This plate closes one face of a slim laptop blower, carries its motor and lets air in. Datum: fan axis; outer face z = 0, inward negative.

- Plastic housing wall below, 2 to 3.5 wide: round side R41.75 about (-1.5, -6.5), sides at y = 35.25 and -48.25, end at x = 40.75. The back wall runs on, 1.75 wide, to x = 45.75, past the pipe's end at y = 33.25. From x = 24 the front wall drops to z = -2.9, under the pipe.
- A heat pipe lies at the same level: inner edge at y = -48.5 up to x = 21.5, then R19.5 about (21.5, -29).
- Impeller, 63 across, top at z = -1.2; keep 0.3 clear with 0.1 of tilt. Air enters within radius 26.
- Bearing tube: 5.0 spigot, shoulder at z = -1.0; its fixed end, 5.8 across and 0.3 high, must stay below z = 0.
- Ring-shaped circuit board inside, bore 9, on a 0.1 insulating film, with a 2.2 hole at radius 9.5 opposite the lead. Four 0.5 mm cores leave at 141°.
- Four catches of the cover, 5 wide, rise to z = -0.6 at the housing's edge: at x = 29 on the back side, and at 143°, 186.5° and 231.5° on the round side.
- A screw head, 4.0 across, sits at (18, 36.6) from z = -1.0 up, and backs out past the plate.
- Earthed through a gasket on the outer face, 9.6 x 4 about (5.5, -32). Indoor air.
- 300,000 a year.

The plate must be stiff, thin and conductive, so it is 0.5 mm DC01 steel, stamped and painted, bare under the gasket.

A central dish, 0.5 deep, does two jobs. It sinks the tube's fixed end 0.2 below the outer face, and its flank, 9 across at the inner face, centres the board. A pip at radius 9.5 stops the board turning.

Four windows within radius 25.7 leave spokes to carry the hub. A 6 mm slot from radius 7 lets the cores up onto one spoke. The corner by the pipe has R19.25 about the pipe's own centre, which leaves 0.25.

The impeller has 0.7 of clearance, 0.55 under the shallow bead that crosses its rim, so 0.45 with tilt. Five 1.2 holes let the housing's plastic key through; two have sunk seats. Notches clear the cover's catches and a screw head. Three ring bumps stand 0.3 proud.

The part in FreeCAD (millimetres):

```python
"""Base plate. Here z = 0 is the inner face; the outer face, the brief's z = 0, lies at z = 0.5."""

from math import cos, radians, sin
import FreeCAD as App
import Part
from FreeCAD import Vector

HEIGHT = 8
PIPE_W = 11
PIPE_END_X = 46.5
PIPE_CORNER_R = 25
SCROLL_X, SCROLL_Y, SCROLL_R, OUTLET_X = -1.5, -6.5, 41.75, 40.75
BACK_Y, FRONT_Y = SCROLL_Y + SCROLL_R, SCROLL_Y - SCROLL_R
BASE_T = 0.5
WALL = 2
LIP_L, LIP_GAP = 5, 0.25  # the plate runs on with the housing's back wall, this far clear of the pipe's end
INLET_R, HUB_R = 25.7, 14
NOTCHES, SCALLOP = [(110, 3.2, 1.3), (213, 2.5, 0.7)], (152.5, 5.5, 1.2)  # angle, width or radius, depth
EAR_X = 18
EAR_Y = 36.6
EAR_R = 2.3
CATCH_W = 5
CATCH_RECESS = 0.6
KEY_HOLE = 1.2
KEY_H = 0.45
KEY_INSET = 1.25
BUMPS, BUMP_D, BUMP_H, DIMPLE_D = [(-6.4, -34.2), (18, -34.2), (33, -16.4)], 5.4, 0.3, 1.6
BEAD_H, BEADS = 0.15, [((-21.6, -21), 70, 9, 0.8), ((-22.4, -38.2), -27, 5.4, 3.2), ((17.5, -44.6), 0, 14, 0.8), ((28.5, -40.9), 0, 7, 0.8)]  # middle, angle, length, width
TOOLING_AT, TOOLING_D = (-26.2, -30.4), 1
DISH_D, DISH_H = 8, 0.5  # sinks the tube's staked end below the outer face, and centres the board
PIP_R = 9.5
PIP_D = 1.2
WINDOWS = [[(-9, 26.7), (6, 7.2), (9, 6), (19.5, 24), (8, 32)],
           [(25, 13.3), (7.8, -12.4), (24, -17.4), (32, 0)],
           [(-7.8, -11.4), (-14.5, -25.6), (5, -34), (21, -19.6)]]
WINDOW_CORNER, LEAD_WINDOW = 0.9, [(-21.6, 5.9), (-28, 8), (-30, -10), (-21, -18)]
LEAD_ANGLE = 141
LEAD_SLOT, LEAD_SLITS = (7, 6), (31, 9, 0.6, 6)  # start and width; middle, length, width and spacing
LEAD_RISE_R = 15.5
LEAD_SPOKE = [(13.6, -1), (LEAD_RISE_R, -1), (LEAD_RISE_R, 1.4), (22.7, 1.4)]  # its edge on the window's side: along and aside
FIN_X, FIN_Y = PIPE_END_X - PIPE_W / 2, BACK_Y - WALL
SPIGOT_D = 5


def polar(radius, angle):
    return radius * cos(radians(angle)), radius * sin(radians(angle))


def pos(x, y, angle=0):
    """A place on the XY plane, turned about Z."""
    return App.Placement(Vector(x, y, 0), App.Rotation(Vector(0, 0, 1), angle))


def on_rim(angle):
    """A place on the housing's round side, with x pointing outward."""
    return pos(SCROLL_X, SCROLL_Y, angle) * pos(SCROLL_R, 0)


def on_lead(radius, aside):
    point = (pos(0, 0, LEAD_ANGLE) * pos(radius, aside)).Base
    return point.x, point.y


def on_side(x, way):
    """A place on the housing's back (1) or front (-1) side, with x pointing outward."""
    return pos(x, SCROLL_Y + way * SCROLL_R, 90 * way)


TALL_CATCHES = [on_side(29, 1), on_rim(143), on_rim(186.5), on_rim(231.5)]
DISHES = [((0, 0), DISH_D), (polar(-PIP_R, LEAD_ANGLE), PIP_D)]
KEY_SEATS = [(on_side(5.5, -1), 5, 7), (on_side(38.4, 1), 3, 3.8)]  # sunk keys: place, reach, width
KEYS = [place * pos(-KEY_INSET, 0) for place in (on_side(3, 1), on_rim(119), on_rim(197.5), *(seat[0] for seat in KEY_SEATS))]


def upright_edges(shape):
    return [edge for edge in shape.Edges if edge.BoundBox.ZLength > HEIGHT / 2]


def cylinder(place, radius):
    shape = Part.makeCylinder(radius, HEIGHT)
    shape.Placement = place
    return shape


def prism(corners):
    points = [Vector(x, y, 0) for x, y in corners]
    return Part.Face(Part.makePolygon(points + points[:1])).extrude(Vector(0, 0, HEIGHT))


def rounded(place, length, width, radius):
    """A block on a rounded rectangle."""
    block = Part.makeBox(length, width, HEIGHT, Vector(-length / 2, -width / 2, 0))
    block = block.makeFillet(radius, upright_edges(block))
    block.Placement = place
    return block


def recess(place, length, width, radius, depth):
    """A rounded block that reaches this far below z = 0, where its sides slope in at 45 degrees."""
    block = rounded(place, length, width, radius)
    floor_edges = [edge for edge in block.Edges if edge.CenterOfMass.z < depth / 2]
    return block.makeChamfer(depth, floor_edges).translated(Vector(0, 0, -depth))


def slit(place, length, width):
    """A slot with round ends, along x."""
    run, r = (length - width) / 2, width / 2
    a, b, c, d = Vector(-run, -r, 0), Vector(run, -r, 0), Vector(run, r, 0), Vector(-run, r, 0)
    outline = Part.Wire([
        Part.LineSegment(a, b).toShape(),
        Part.Arc(b, Vector(run + r, 0, 0), c).toShape(),
        Part.LineSegment(c, d).toShape(),
        Part.Arc(d, Vector(-run - r, 0, 0), a).toShape(),
    ])
    shape = Part.Face(outline).extrude(Vector(0, 0, HEIGHT))
    shape.Placement = place
    return shape


def housing_plan():
    """The outline that base plate, frame and cover share, with the base plate's rounded pipe corner."""
    corner_r = PIPE_CORNER_R - PIPE_W / 2 - (FIN_X - OUTLET_X)
    back = Vector(SCROLL_X, BACK_Y, 0)
    front = Vector(SCROLL_X, FRONT_Y, 0)
    corner_from = Vector(OUTLET_X - corner_r, FRONT_Y, 0)
    corner_mid = Vector(OUTLET_X - corner_r, FRONT_Y + corner_r, 0) + Vector(*polar(corner_r, -45), 0)
    corner_to = Vector(OUTLET_X, FRONT_Y + corner_r, 0)
    lip = [
        corner_to,
        Vector(OUTLET_X, FIN_Y + LIP_GAP, 0),
        Vector(OUTLET_X + LIP_L, FIN_Y + LIP_GAP, 0),
        Vector(OUTLET_X + LIP_L, BACK_Y, 0),
        back,
    ]
    outline = Part.Wire([
        Part.Arc(back, Vector(SCROLL_X - SCROLL_R, SCROLL_Y, 0), front).toShape(),
        Part.LineSegment(front, corner_from).toShape(),
        Part.Arc(corner_from, corner_mid, corner_to).toShape(),
        *(Part.LineSegment(start, end).toShape() for start, end in zip(lip, lip[1:])),
    ])
    plan = Part.Face(outline).extrude(Vector(0, 0, HEIGHT))
    for angle, width, depth in NOTCHES:
        plan = plan.cut(rounded(on_rim(angle), 2 * depth, width, 0.5))
    angle, radius, depth = SCALLOP
    return plan.cut(cylinder(on_rim(angle) * pos(radius - depth, 0), radius))


def base_plan():
    slot_from, slot_w = LEAD_SLOT
    slot_w += 0.0
    slot = [(HUB_R - 2, slot_w / 2), (slot_from, slot_w / 2), (slot_from, -slot_w / 2), (HUB_R - 1.7, -slot_w / 2)]
    hub = cylinder(pos(0, 0), HUB_R - 0.5)
    # turned so that the seam lies between two windows
    inlet = cylinder(pos(0, 0, 40), INLET_R)
    windows = [prism(corners).cut(hub) for corners in WINDOWS]
    windows.append(prism([on_lead(*corner) for corner in slot + LEAD_SPOKE] + LEAD_WINDOW))

    plan = housing_plan()
    for window in windows:
        window = window.common(inlet)
        plan = plan.cut(window.makeFillet(WINDOW_CORNER, upright_edges(window)))
    for place in TALL_CATCHES:
        plan = plan.cut(rounded(place, 2 * CATCH_RECESS + 0.6, CATCH_W + 0.6, 0.3))
    middle, length, width, spacing = LEAD_SLITS
    holes = [cylinder(pos(EAR_X, EAR_Y), EAR_R)]
    holes += [cylinder(key, KEY_HOLE / 2) for key in KEYS]
    holes.append(cylinder(pos(*TOOLING_AT), TOOLING_D / 2))
    holes += [slit(pos(0, 0, LEAD_ANGLE) * pos(middle, aside), length, width) for aside in (-spacing / 2, spacing / 2)]
    return plan.cut(holes)


def under_base(lift):
    """All that lies under the base plate's lower face (lift 0) or its upper face (lift = thickness)."""
    form = Part.makeBox(110, 110, HEIGHT, Vector(-55, -55, -HEIGHT))
    for x, y in BUMPS:  # ring-shaped spacer bumps
        at = Vector(x, y, 0)
        form = form.fuse(Part.makeCone(BUMP_D / 2 + BUMP_H, BUMP_D / 2, BUMP_H, at))
        form = form.cut(Part.makeCone(DIMPLE_D / 2, DIMPLE_D / 2 + BUMP_H, BUMP_H, at))
    for (x, y), diameter in DISHES:
        form = form.cut(Part.makeCone(diameter / 2, diameter / 2 + DISH_H, DISH_H, Vector(x, y, -DISH_H)))
    for (x, y), angle, length, width in BEADS:
        form = form.cut(recess(pos(x, y, angle), length, width, 0.35, BEAD_H))
    for place, reach, across in KEY_SEATS:
        form = form.cut(recess(place, 2 * reach, across, 0.8, KEY_H))
    return form.translated(Vector(0, 0, lift))


spigot_hole = Part.makeCylinder(SPIGOT_D / 2, HEIGHT, Vector(0, 0, -HEIGHT / 2))

result = (
    base_plan()
    .translated(Vector(0, 0, -HEIGHT / 2))
    .common(under_base(BASE_T))
    .cut(under_base(0))
    .cut(spigot_hole)
)
Part.show(result)
```
